Eight inductive limit switches watch the axes of a gantry robot, and each needs a holder that can be moved along a beam and then stays put, 400 a year in all. The beam's side has a slot with a mouth 8.2 mm wide, which takes an M5 slot nut. The switch has an M12 × 1 thread, 30 mm long. Its axis stands square to the slot, parallel to the beam's side and 10.5 mm from it, and its face must be set 1.5 mm from a passing steel flag. On one axis the holder itself travels past fixed clamps, so it may stand out no more than 22 mm from the beam. Nothing but the switch and its plugged lead loads it.

The switch's distance from the flag must be set finely, so the holder is threaded M12 × 1 right through its 16 mm height and a thin nut locks the switch. One turn moves it 1 mm.

A single M5 screw, 17 mm along from the switch, clamps the holder to its slot nut. One screw alone would let it turn, so a tongue 7.8 mm wide and 1.5 mm deep runs in the slot's mouth along the full 36 mm. The body stands out 19 mm, which leaves 2.5 mm of metal outside the thread. The screw's head is sunk 7.5 mm, so it does not stand proud toward the clamps.

It is milled from 6061-T6 bar and anodised.

The model, in OpenSCAD:

```openscad
// Switch holder.

$fn = 96;

eps = 0.01;

clear_5 = 5.5;  // clearance hole for M5

switch_out = 10.5;
holder_x = [-10, 26];
holder_out = 19;
holder_h = 16;
holder_tongue = [7.8, 1.5];  // width, height
holder_thread_d = 12;
holder_screw_x = 17;
holder_screw_cbore = [9.5, 7.5];  // diameter, depth

module block(xs, ys, zs) {
    translate([xs[0], ys[0], zs[0]])
        cube([xs[1] - xs[0], ys[1] - ys[0], zs[1] - zs[0]]);
}

// A hole down along -z from the origin, open at the top.
module drill(d, depth) {
    translate([0, 0, -depth])
        cylinder(d = d, h = depth + eps);
}

difference() {
    union() {
        block(holder_x, [0, holder_out], [-holder_h / 2, holder_h / 2]);
        block(holder_x, [-holder_tongue[1], eps], [-holder_tongue[0] / 2, holder_tongue[0] / 2]);
    }

    // Thread of the switch
    translate([0, switch_out, holder_h / 2])
        drill(holder_thread_d, holder_h + eps);

    // Screw, with its head sunk in the outer face
    translate([holder_screw_x, holder_out, 0])
        rotate([-90, 0, 0]) {
            drill(clear_5, holder_out + holder_tongue[1] + eps);
            drill(holder_screw_cbore[0], holder_screw_cbore[1]);
        }
}
```
